The electronics on top of our cargo quadcopter need a removable cover against rain and dust. Measure from the body's centre and the floor plate's upper face; the nose points to -x.

The floor plate is 478 × 378 with cut corners, its long sides drawn in by 20 between x = ±88, and edged with foam seal; the skirt should reach 5 below its upper face. Four M4 screws from under the plate hold the cover, by blocks glued inside the skirt: in the middle of nose and tail, and at x = -15 on both sides. Four arm roots, 76 wide and 48 high, leave along the diagonals. Each wears a foam gasket 3.3 thick over its top and sides, 224 to 229 out, which the cover must squeeze by about 1.3.

Inside, a satellite receiver of 60 diameter stands at x = -125 with its top at 146, and it must see the sky. Controller and leads reach 110 near the middle; converters at y = ±122 reach 81, and their leads loop some 20 above them. Propeller tips pass 348 from the centre.

Sun, rain, -10 to +40 °C. Quantity: 100 a year.

A receiver under the cover rules out metal, and years of sun favour ASA. At 100 a year a vacuum-formed sheet needs only a one-sided tool, where an injection mould of this size would not pay.

The wall is 2 mm. The skirt leans in by 3° so that the hood leaves its tool, and the outer edges are rounded to 5 so that the sheet does not thin sharply there.

The rim is 488 × 388, well clear of the propeller tips. A low arched back covers the controller, and only the nose rises, in a wedge to 165 above the floor, to clear the receiver. Facets and flutes shape the back and flanks.

Four notches are trimmed for the roots, each 80 wide and reaching 50 above the floor. That leaves 2 mm beside and above each root, so the 3.3 mm gasket is squeezed by 1.3.

CAD program (CadQuery, mm):

```python
"""Hood. Vacuum-formed cover, notched for the four roots.
The floor plate's upper face is at z = 734."""

import math
import cadquery as cq


def sin(a):
    return math.sin(math.radians(a))


def cos(a):
    return math.cos(math.radians(a))


def tan(a):
    return math.tan(math.radians(a))


ARM_Z, ARM_ANGLES = 758, (45, 135, 225, 315)
ROOT_R = 185
HOOD_Z, HOOD_DRAFT, HOOD_WALL, HOOD_EDGE = 729, 3, 2, 5
HOOD_PLAN = [(244, 80), (130, 194), (112, 194), (86, 174)]  # one quarter of the rim
ARCH_X, ARCH_TOP, ARCH_R = 18, 881, 385  # the back, an arc from nose to tail
FLANK_AT, FLANK_SLOPE, FLANK_R = (-10, 95, 881), 41, 1450
WEDGE_RIDGE = [(-32, 878), (-122, 899), (-190, 889), (-225, 790), (-10, 790), (-10, 800)]
WEDGE_SIDE = [(-32, 85, 878), (-190, 19, 889), (-220, 32, 803)]
TAIL_DIP_FLOOR = [(72, 877), (118, 855), (185, 843)]
TAIL_DIP_SIDE = [(72, 35, 877), (118, 24, 855), (185, 76, 843)]
SIDE_DIP = [[(-70, 132, 837), (70, 129, 837), (0, 174, 807)], [(-70, 132, 837), (70, 129, 837), (0, 116, 862)],
            [(-66, 132, 837), (-80, 120, 858), (-102, 174, 807)], [(62, 129, 837), (78, 116, 860), (104, 174, 807)]]
FLUTE_R, FLUTE = 20, [(-245, 48, -2), (-170, 67, 4), (-55, 93, -1)]  # x, y and depth of the flute beside the wedge
NOTCH_PLAY = 2
ROOT_W = 76
ROOT_H = 48
COLLAR_X = 45.5


def plan(inset):
    """The rim of the hood, drawn in by inset."""
    half = HOOD_PLAN + [(-x, y) for x, y in HOOD_PLAN[::-1]]
    points = half + [(x, -y) for x, y in half[::-1]]
    outline = cq.Wire.makePolygon([cq.Vector(x, y, 0) for x, y in points], close=True)
    if inset:
        outline = outline.offset2D(-inset, "intersection")[0]
    return outline


def crystal(facets, inside, inset):
    """The convex body round a point, between planes through three points each."""
    body = cq.Workplane(origin=inside).box(600, 600, 600)
    for a, b, c in ([cq.Vector(p) for p in facet] for facet in facets):
        normal = (b - a).cross(c - a).normalized()
        if normal.dot(cq.Vector(inside) - a) > 0:
            normal = normal * -1
        outside = cq.Workplane(cq.Plane(a - normal * inset, normal=normal)).rect(2400, 2400).extrude(1200)
        body = body.cut(outside)
    return body


def facets(ridge, side):
    """Facets across the hood along a ridge line (x, z), and one on each side."""
    return [[(a[0], 0, a[1]), (b[0], 0, b[1]), (b[0], 1, b[1])] for a, b in zip(ridge, ridge[1:])] + [side, [(x, -y, z) for x, y, z in side]]


def flute(inset):
    centre = cq.Vector(ARCH_X, 0, ARCH_TOP - ARCH_R)
    path = cq.Edge.makeThreePointArc(*[
        centre
        + cq.Vector(x - ARCH_X, 0, math.sqrt(ARCH_R ** 2 - (x - ARCH_X) ** 2)).normalized() * (ARCH_R + FLUTE_R - depth)
        + cq.Vector(0, y, 0)
        for x, y, depth in FLUTE])
    start = cq.Plane(path.positionAt(0), path.normal(), path.tangentAt(0))
    return cq.Workplane(start).circle(FLUTE_R + inset).sweep(path, transition="transformed")


def hood_body(inset):
    """The hood as a solid: its skin at inset 0, its forming tool at the wall's thickness."""
    rims = [plan(inset + rise * tan(HOOD_DRAFT)).moved(cq.Location((0, 0, HOOD_Z + rise))) for rise in (0, 175)]
    body = cq.Workplane(obj=cq.Solid.makeLoft(rims, True))

    arch = (
        cq.Workplane("XZ", origin=(0, 250, 0))
        .moveTo(ARCH_X, ARCH_TOP - ARCH_R)
        .circle(ARCH_R - inset)
        .extrude(500)
    )
    body = body.intersect(arch)
    for s in (1, -1):
        plane = cq.Plane((FLANK_AT[0], s * FLANK_AT[1], FLANK_AT[2]), (s, 0, 0), (0, -s * cos(FLANK_SLOPE), sin(FLANK_SLOPE)))
        flank = (
            cq.Workplane(plane)
            .workplane(offset=-500)
            .moveTo(0, -FLANK_R)
            .circle(FLANK_R - inset)
            .extrude(1000)
        )
        body = body.intersect(flank)

    body = body.cut(crystal(facets(TAIL_DIP_FLOOR, TAIL_DIP_SIDE), (150, 0, 900), -inset))
    for hollow in (crystal(SIDE_DIP, (0, 170, 850), -inset), flute(inset)):
        body = body.cut(hollow).cut(hollow.mirror("XZ"))
    body = body.union(crystal(facets(WEDGE_RIDGE, WEDGE_SIDE), (-120, 0, 850), inset))
    return (
        body.edges()
        .filter(lambda e: e.BoundingBox().zmax > HOOD_Z + 1)
        .fillet(HOOD_EDGE - inset / 2)
    )


notches = (
    cq.Workplane(origin=(0, 0, HOOD_Z))
    .polarArray(ROOT_R + COLLAR_X - 5, ARM_ANGLES[0], 360, 4)
    .box(20, ROOT_W + 2 * NOTCH_PLAY, 2 * (ARM_Z + ROOT_H / 2 + NOTCH_PLAY - HOOD_Z))
)

result = hood_body(0).cut(hood_body(HOOD_WALL)).cut(notches)
```
